This is the fixed bed of a ball-screw axis in a welding machine, 200 a year, with x from its motor end, y from its centre line and z from its mounting face. Two 15 mm profile rails lie at y ±42, z 16, with M4 screws every 60 mm from x 45; the screw runs at z 42 in blocks 48 mm wide, seated at z 10 around x 59 and 501; end plates bolt on at x 0 and 510; M6 screws at y ±17 and two 6 mm dowels hold it to a table. Runner blocks reach y ±59, the carriage reaches out over both sides above z 64, three sensors sit at y 81, z 32, and their vane passes at y 87, where no finger may enter; a sheet cover, held on spacers by M3 threads at x 90 and 420, z 32, closes the sensors in from outside, and its upper lip ends at y 90; one rail takes 770 N down or 370 N up, and the screw thrusts with 2,060 N at peak.

The bed is a long channel of constant section, and 200 a year need 102 m of it. That pays for an extrusion die, where milling from solid would waste most of the block. I use 6063-T6, 150 mm wide, with an 11 mm floor and walls 62 mm high, 2 mm below the carriage.

The extrusion stands 1.5 mm proud at the rails. Grooves 15.1 mm wide are milled down to z 16, so their edges keep the rails parallel. Two pockets, 1 mm deep, give the bearing blocks a true seat, and 4 mm dowels fix their place.

Bosses inside the walls take the upper end-plate screws. They end at y ±61, 2 mm clear of the runner blocks, because that face stays as extruded.

Outside, a rib carries the M3 threads of the sensors and their cover. A ledge above them reaches y 85.5, which leaves the vane 1.5 mm. Between the ledge and the cover's lip stays a slot of 4.5 mm, which keeps fingers out; without the cover the ledge doesn't.

CAD program (build123d, mm):

```python
"""X base."""

from collections import namedtuple
from build123d import *

X, Y, Z = Vector(1, 0, 0), Vector(0, 1, 0), Vector(0, 0, 1)
SIDES = (-1, 1)
PITCH = {3: 0.5, 4: 0.7, 5: 0.8, 6: 1, 8: 1.25, 16: 2}
TAP_DRILL = {3: 2.5, 4: 3.3, 5: 4.2, 6: 5, 8: 6.8, 16: 14}
CLEAR = {3: 3.4, 4: 4.5, 5: 5.5, 6: 6.6, 8: 9}
COUNTERBORE = {4: 7.5, 5: 9.5, 6: 11, 8: 14}
DOWEL_SLIP = 0.03
DOWEL_GRIP = 0.03
DOWEL_IN = {4: 7, 6: 12}
DOWEL_SLOT = 2
Slide = namedtuple("Slide", "length width side at feet pins home spare", defaults=[0])
X_SLIDE = Slide(510, 150, 1, 235, (103, 223, 343, 463), (103, 463), 110)
Z_SLIDE = Slide(410, 128, 1, 205, (93, 193), (20, 240), 300, 8)
BASE_T, WALL_T, WALL_H, GROOVE_H = 11, 4, 62, (18, 46)
WALL_HOLES = [(x, 51) for x in (60, 100, 305)]  # spare threads in the X base's front wall
RAW_GAP = 2  # between what moves and a face that stays as extruded
RAIL_Y = 42
RAIL_W = 15
RAIL_SEAT = 16
RAIL_PITCH = 60
RAIL_PAD, RAIL_LIP, RAIL_GROOVE, SEAT = 22, 1.5, RAIL_W + 0.1, (36, 54, 6)
BLOCK_W = 34
FEET_Y = 17
SADDLE_LEG = 12
WIDE_BOSS, NARROW_BOSS, BOSS_T = (10, 36, 14), (5, 57, 10), 10
BOSS_GAP = (120, 120, 6)  # gap in the Z base's bosses, for its carriage's screws; not cut in the X base
MOTOR_DOWELS = [(s * 54, RAIL_SEAT / 2) for s in SIDES]
SEAT_H = 10
THRUST_BLOCK = (48, 70)
SUPPORT_IN = 9
CORE_SCREW_Y = 18
CORE_DOWEL_Y = 8
RIB_T, RIB_H, SENSOR_HOLES, LIMIT_X = 6, 32, 19, 68
ROOF_T, FLAG_PLAY = 3, 1.5  # a ledge roofs the sensors; the flag's slot is too narrow for a finger (ISO 13857)
GUARD_SCREW_X = 165


def on_x(x, points):
    return [(x, y, z) for y, z in points]


def on_y(y, points):
    return [(x, y, z) for x, z in points]


def rect(x0, x1, y0, y1, radius=0, mode=Mode.ADD):
    with Locations(((x0 + x1) / 2, (y0 + y1) / 2)):
        if radius:
            RectangleRounded(abs(x1 - x0), abs(y1 - y0), radius, mode=mode)
        else:
            Rectangle(abs(x1 - x0), abs(y1 - y0), mode=mode)


def block(x0, x1, y0, y1, z0, z1, mode=Mode.ADD):
    with Locations(((x0 + x1) / 2, (y0 + y1) / 2, (z0 + z1) / 2)):
        Box(abs(x1 - x0), abs(y1 - y0), abs(z1 - z0), mode=mode)


def pocket(*limits):
    block(*limits, mode=Mode.SUBTRACT)


def boss(spots, way, d, length, mode=Mode.ADD):
    with Locations(*[Plane(spot, z_dir=way) for spot in spots]):
        Cylinder(d / 2, length, align=(Align.CENTER, Align.CENTER, Align.MIN), mode=mode)


def drill(spots, way, d, depth):
    boss(spots, way, d, depth, Mode.SUBTRACT)


def tap(spots, way, m, depth):
    """Blind thread; its core hole runs on for three pitches."""
    drill(spots, way, m, depth)
    drill(spots, way, TAP_DRILL[m], depth + 3 * PITCH[m])


def counterbore(spots, way, m, depth, sink):
    drill(spots, way, CLEAR[m], depth)
    drill(spots, way, COUNTERBORE[m], sink)


def dowel_seats(spots, way, d, depth):
    """One dowel locates; the other, in a slot, only clocks."""
    drill(spots[:1], way, d + DOWEL_SLIP, depth)
    with BuildSketch(Plane(spots[1], x_dir=Vector(spots[1]) - Vector(spots[0]), z_dir=way)) as slot:
        SlotCenterToCenter(DOWEL_SLOT, d + DOWEL_SLIP)
    extrude(slot.sketch, depth, dir=way, mode=Mode.SUBTRACT)


def rail_holes(length):
    """From the middle of a base of that length."""
    count = int((length - 50) // RAIL_PITCH) + 1
    return [(k - (count - 1) / 2) * RAIL_PITCH for k in range(count)]


def wall_boss(slide):
    """A wide base has its bosses beside the runner blocks; the narrow one has them above."""
    return NARROW_BOSS if slide is Z_SLIDE else WIDE_BOSS


def end_screws(slide):
    inward, height, _ = wall_boss(slide)
    return [(s * y, z) for s in SIDES for y, z in ((RAIL_Y, RAIL_SEAT / 2), (slide.width / 2 - inward, height))]


def base_dowels(slide):
    return [(x, 0, BASE_T) for x in slide.pins]


def sensor_places(slide):
    return slide.spare + LIMIT_X, slide.home, slide.length - LIMIT_X


def core_places(slide):
    """Middles of the thrust block and the support block."""
    return sum(THRUST_BLOCK) / 2, slide.length - SUPPORT_IN


def base_section(slide, stock=0):
    half, (_, boss_h, boss_w) = slide.width / 2, wall_boss(slide)
    inside = max(half - WALL_T, RAIL_Y + BLOCK_W / 2 + RAW_GAP)
    with BuildSketch(Plane.YZ) as section:
        rect(-half, half, -stock, BASE_T)
        for s in SIDES:
            rect(s * half, s * inside, 0, WALL_H)
            rect(s * (RAIL_Y - RAIL_PAD / 2), s * half, 0, RAIL_SEAT + RAIL_LIP)
            rect(s * half, s * (half - boss_w), boss_h - BOSS_T / 2, boss_h + BOSS_T / 2, 2)
            for z in GROOVE_H:
                rect(s * half, s * (half - 1), z - 1, z + 1, mode=Mode.SUBTRACT)
        rect(slide.side * (half - 1), slide.side * (half + RIB_T), RIB_H - 5, RIB_H + 5)
        rect(slide.side * (half - 1), slide.side * (half + SADDLE_LEG - FLAG_PLAY), WALL_H - ROOF_T, WALL_H)
    return section.sketch


slide = X_SLIDE

length, section = slide.length, base_section(slide)
rib = [x + s * SENSOR_HOLES / 2 for x in sensor_places(slide) for s in SIDES] + [length / 2 + s * GUARD_SCREW_X for s in SIDES]
with BuildPart() as base:
    extrude(section, length)
    for s in SIDES:
        pocket(0, length, s * RAIL_Y - RAIL_GROOVE / 2, s * RAIL_Y + RAIL_GROOVE / 2, RAIL_SEAT, RAIL_SEAT + RAIL_LIP)
    with BuildSketch(Plane.XY.offset(SEAT_H)):  # seats of the bearing blocks
        with Locations(*[(x, 0) for x in core_places(slide)]):
            RectangleRounded(*SEAT)
    extrude(amount=BASE_T - SEAT_H, mode=Mode.SUBTRACT)
    drill([(length / 2 + x, s * RAIL_Y, 0) for x in rail_holes(length) for s in SIDES], Z, 4, RAIL_SEAT)
    drill([(x, s * FEET_Y, 0) for x in slide.feet for s in SIDES], Z, CLEAR[6], BASE_T)
    counterbore([(x, s * CORE_SCREW_Y, 0) for x in core_places(slide) for s in SIDES], Z, 5, SEAT_H, 6)
    drill([(x, s * CORE_DOWEL_Y, 0) for x in core_places(slide) for s in SIDES], Z, 4 - DOWEL_GRIP, SEAT_H)
    dowel_seats(base_dowels(slide), -Z, 6, BASE_T)
    drill(on_x(0, MOTOR_DOWELS), X, 4 - DOWEL_GRIP, DOWEL_IN[4] + 1)
    if slide is Z_SLIDE:
        with BuildSketch(Plane.XY.offset(WALL_H)):
            with Locations((slide.at, 0)):
                RectangleRounded(*BOSS_GAP)
        extrude(amount=-BOSS_T, mode=Mode.SUBTRACT)
    if slide is X_SLIDE:
        drill(on_y(-slide.width / 2, WALL_HOLES), Y, 4, WALL_T)
    tap(on_x(0, end_screws(slide)), X, 4, 12)
    tap(on_x(length, end_screws(slide)), -X, 4, 12)
    tap([(x, slide.side * (slide.width / 2 + RIB_T), RIB_H) for x in rib], Y * -slide.side, 3, 6)

result = base.part
```
